A suspension arm of a delivery robot rocks a few degrees on a level crosswise pin, and this part carries the pin on the robot's 4 mm steel bottom plate. Take the plate's top, under the middle of the arm, as datum. The 10 mm pin lies 25 mm above it, and its clip grooves begin 45.4 mm apart. The arm is 32 mm wide over its bush flanges, with an eye of 13 mm radius. Openings leave 39 mm of plate fore and aft and 23 mm outboard. The robot's weight hangs on the pin: the arm pushes it up with 235 N, of which 152 N comes from a tyre 54 mm outboard; allow three times that on a door sill. The pin must stay square to the direction of travel, since it aims the drive wheel. Quantity: 6,000 a year.

The shape is a channel of constant section, so it is sawn from a 6061-T6 extrusion, and only its holes are machined. The gap is 32.6 mm, which leaves 0.3 mm beside each bush flange. Ears of 6 mm make it 44.6 mm wide, 0.4 mm short of each clip groove.

The outboard tyre loads one ear more: 235/2 + 152 x 54/38.6 = 330 N, or 990 N on a sill. Over 10 x 6 mm that is 17 MPa. Both ears are reamed in line.

The base is 10 mm thick, enough for four M6 threads, and still clears the arm's eye by 2 mm. The arm pulls the stand off the plate, so these screws carry the load. On a sill the stand tips about its inboard edge, and the two outboard screws hold (705 x 22.3 + 456 x 54)/32.3 = 1,250 N, or 625 N each, which is little for M6. Screws in clearance holes wouldn't hold the pin square, so two 4 mm holes 38 mm apart take spring pins through the plate. A length of 50 mm holds all six holes.

The part in OpenSCAD (millimetres):

```openscad
// Pivot stand. Two spring pins set it, and with it the drive wheel, square on the plate. It is low, so that the tyre's own pull hardly unloads it.

$fn = 96;

CLEVIS_GAP = 32.6;
CLEVIS_EAR = 6;
CLEVIS_BASE = 10;
CLEVIS_PIN = 25;
CLEVIS_H = 37;
CLEVIS_W = CLEVIS_GAP + 2 * CLEVIS_EAR;
STAND_L = 50;
STAND_BOLT = [10, 17];
STAND_DOWEL = 19;
BOLT_D = 6;
DOWEL_D = 4;
PIN_D = 10;
LEAD_IN = 0.5;
SIDES = [1, -1];
eps = 0.01;

function xy(p) = [p.x, p.y];
function unit(v) = v / norm(v);

// The points of an arc of radius r in the corner at p.
function arc(before, p, after, r) =
    let (
        a = unit(before - p),
        b = unit(after - p),
        half = acos(a * b) / 2,
        centre = p + unit(a + b) * r / sin(half),
        from = p + a * r / tan(half) - centre,
        to = p + b * r / tan(half) - centre,
        sweep = 180 - 2 * half,
        steps = ceil($fn * sweep / 360)
    )
    [for (i = [0:steps])
        centre + (from * sin(sweep * (1 - i / steps)) + to * sin(sweep * i / steps)) / sin(sweep)];

// A polygon; the third number rounds that corner.
module rounded(points) {
    n = len(points);
    polygon([for (i = [0:n - 1])
        each arc(xy(points[(i + n - 1) % n]), xy(points[i]), xy(points[(i + 1) % n]), points[i][2])]);
}

function symmetric(half) = concat(
    half,
    [for (i = [len(half) - 1:-1:0]) [-half[i].x, half[i].y, half[i][2]]]
);

module clevis_section() {
    out = CLEVIS_W / 2;
    inside = CLEVIS_GAP / 2;
    rounded(symmetric([
        [out, 0, 0.5],
        [out, CLEVIS_H, 1],
        [inside, CLEVIS_H, 1.5],
        [inside, CLEVIS_BASE, 1]
    ]));
}

module pin_hole() {
    translate([0, 0, CLEVIS_PIN]) rotate([0, 90, 0]) {
        cylinder(d = PIN_D, h = CLEVIS_W + 2 * eps, center = true);
        translate([0, 0, CLEVIS_W / 2 - LEAD_IN - eps])
            cylinder(r1 = PIN_D / 2 - eps, r2 = PIN_D / 2 + LEAD_IN + eps, h = LEAD_IN + 2 * eps);
    }
}

module base_hole(x, y, d) {
    translate([x, y, -eps]) cylinder(d = d, h = CLEVIS_BASE + 1);
}

module stand() {
    difference() {
        rotate([90, 0, 0])
            linear_extrude(height = STAND_L, center = true)
                clevis_section();
        pin_hole();
        for (sx = SIDES, sy = SIDES)
            base_hole(sx * STAND_BOLT.x, sy * STAND_BOLT.y, BOLT_D);
        for (s = SIDES)
            base_hole(0, s * STAND_DOWEL, DOWEL_D);
    }
}

stand();
```
